Two closing springs of a circuit breaker are stretched by cranks, one at each end of a camshaft. The same piece serves both ends. Distances run outward from the crank's inner face, which bears on a ring on the shaft.

- Shaft: straight spline, six teeth, 16 root, 20 tip, 4 wide. One tooth points toward the crank pin. The shaft ends 10.5 out, so that the washer bears on the crank alone.
- An end washer, 26 in diameter and 5 thick, clamps the crank to the shaft and may not stand proud of its outer face.
- Crank pin: 14.04 shank, parallel to the shaft at a radius of 30, fixed in the crank.
- Spring: pulls on the pin with up to 930 N, 42 out.
- Torque: about 19 N m for each crank.
- 6,000 a year; each must last 10,000 operations.

The spring pulls well outside the crank, so the pin's hold is the hard part. With a 16 mm plate the pull acts 34 mm from the plate's middle: 32 N m. In a 14 mm hole, 16 long, that makes about 53 MPa of edge pressure, plus 4 from the pull itself. The 0.04 mm press fit can hold this in C45.

The outline is two circles joined by tangents, 19.5 mm in radius round the shaft and 12 round the pin. It is cut from plate. A recess 26.5 wide and 5 deep sinks the end washer flush, and leaves 9.75 mm of steel between it and the pin's hole.

That leaves 11 mm of spline. The shaft fills 10.5 of it, loaded to 19,000 / (9 × 6 × 2 × 10.5) = 17 MPa. Both bores and the recess are made in one set-up, and the spline is broached in line, so that pin and shaft stay parallel.

CAD program (OpenSCAD, mm):

```openscad
// Crank. z = 0 is its inner face.

$fn = 96;

SPLINE_PLAY = 0.06;
PLAY = 0.5;  // of the end washer in its recess, on the diameter
CAM_SPLINE = [16, 20, 4];  // ISO 14, 6 x 16 x 20
END_WASHER_D = 26;
END_WASHER_T = 5;
CRANK = 30;
CRANK_T = 16;
eps = 0.01;

// Two circles, joined by tangents.
module lobes(p, a, q, b) {
    hull() {
        translate(p) circle(a);
        translate(q) circle(b);
    }
}

// ISO 14 straight spline; a tooth points along x.
module spline_section(sizes, play = 0) {
    root = sizes[0];
    tip = sizes[1];
    tooth = sizes[2];
    intersection() {
        circle(d = tip + play);
        for (angle = [0, 60, 120])
            rotate(angle) square([2 * tip, tooth + play], center = true);
    }
    circle(d = root + play);
}

difference() {
    linear_extrude(CRANK_T) lobes([0, 0], 19.5, [CRANK, 0], 12);

    translate([0, 0, -eps])
        linear_extrude(CRANK_T + 2 * eps) spline_section(CAM_SPLINE, SPLINE_PLAY);

    translate([0, 0, CRANK_T - END_WASHER_T])
        cylinder(d = END_WASHER_D + PLAY, h = END_WASHER_T + eps);

    translate([CRANK, 0, -eps])
        cylinder(d = 14, h = CRANK_T + 2 * eps);
}
```
